Carries the idler that tightens a toothed belt in a closed gear case.
- Idler: two ball bearings side by side, 8 mm bore, 14 mm together, from s 9.3 (s in mm from the case's middle plane, positive right).
- Its centre must be able to lie 2 mm from the setting axis in any direction. Setting and locking are done from outside the left wall.
- Left wall: s −29 to −26.5, 4.2 mm hole. Right wall: s 25.5 to 29, 4 mm hole. Both lie on the setting axis.
- A second belt passes 4.0 mm from that axis between s −25.9 and 6.1.
- Load: the belt pulls with 517 N and bends 23° round the idler, so about 210 N.
- Quantity: 20 a year.

The load is only 210 N and the bearings bring their own rings, so nothing needs hardening. Free-cutting stainless 303, turned in two settings, is enough.

The bearing seat is 8.007 mm and sits 2 mm off the setting axis; turning the spindle swings the idler round that circle. The long body that reaches to the left wall is 6.5 mm thick. It passes the second belt with 0.75 mm to spare and still leaves a crescent of shoulder for the first bearing. A 0.4 mm relief beside that shoulder gives the tool its run-out.

At the left the body's end face rests on the inside of the wall. An M4 thread goes through the hole, so a nut outside clamps the setting, and a 1 mm slot in its end turns it. At the right a 3.96 mm journal steadies the spindle in the other wall.

The part in CadQuery (millimetres):

```python
"""Idler spindle."""

import cadquery as cq

LEAD_IN = 0.3
SEAT_FIT = 0.007
SMALL_BEARING = (8, 22, 7, 12.5)  # 608
IDLER_THROW = 2
LEFT_FLOOR_S = 26.5
IDLER_JOURNAL_D = 4
IDLER_BODY_D = 6.5
IDLER_S = 9.3
IDLER_RUN_OUT, SPINDLE_SHOULDER_S, SPINDLE_END_S, SETTING_SLOT = IDLER_S + 0.4, 25, 28.7, (1, 1.2)
IDLER_SPINDLE = [
    (0, -34),
    (4 / 2 - 0.5, -34),
    (4 / 2, -34 + 0.5),
    (4 / 2, -28.5),
    (3 / 2, -28.5),
    (3 / 2, -LEFT_FLOOR_S),
    (IDLER_BODY_D / 2 - 0.2, -LEFT_FLOOR_S),
    (IDLER_BODY_D / 2, -LEFT_FLOOR_S + 0.2),
    (IDLER_BODY_D / 2, IDLER_S),
    (0, IDLER_S),
]


def turned(points):
    return cq.Workplane("XZ").polyline(points).close().revolve(360, (0, 0), (0, 1))


def round_bar(d, start, end, x=0):
    return cq.Workplane("XY", origin=(x, 0, start)).circle(d / 2).extrude(end - start)


run_out = turned([
    (IDLER_BODY_D / 2, IDLER_S),
    (14 / 2, IDLER_S),
    (14 / 2, IDLER_RUN_OUT),
    (IDLER_BODY_D / 2, IDLER_RUN_OUT),
])
setting_slot = cq.Workplane("XY", origin=(0, 0, IDLER_SPINDLE[0][1])).box(
    8, *SETTING_SLOT, centered=(True, True, False)
)

result = (
    turned(IDLER_SPINDLE)
    .union(round_bar(SMALL_BEARING[0] + SEAT_FIT, IDLER_S, SPINDLE_SHOULDER_S, IDLER_THROW))
    .cut(run_out)
    .union(round_bar(IDLER_JOURNAL_D - 0.04, SPINDLE_SHOULDER_S, SPINDLE_END_S))
    .faces(">Z")
    .edges()
    .chamfer(LEAD_IN)
    .cut(setting_slot)
)
```
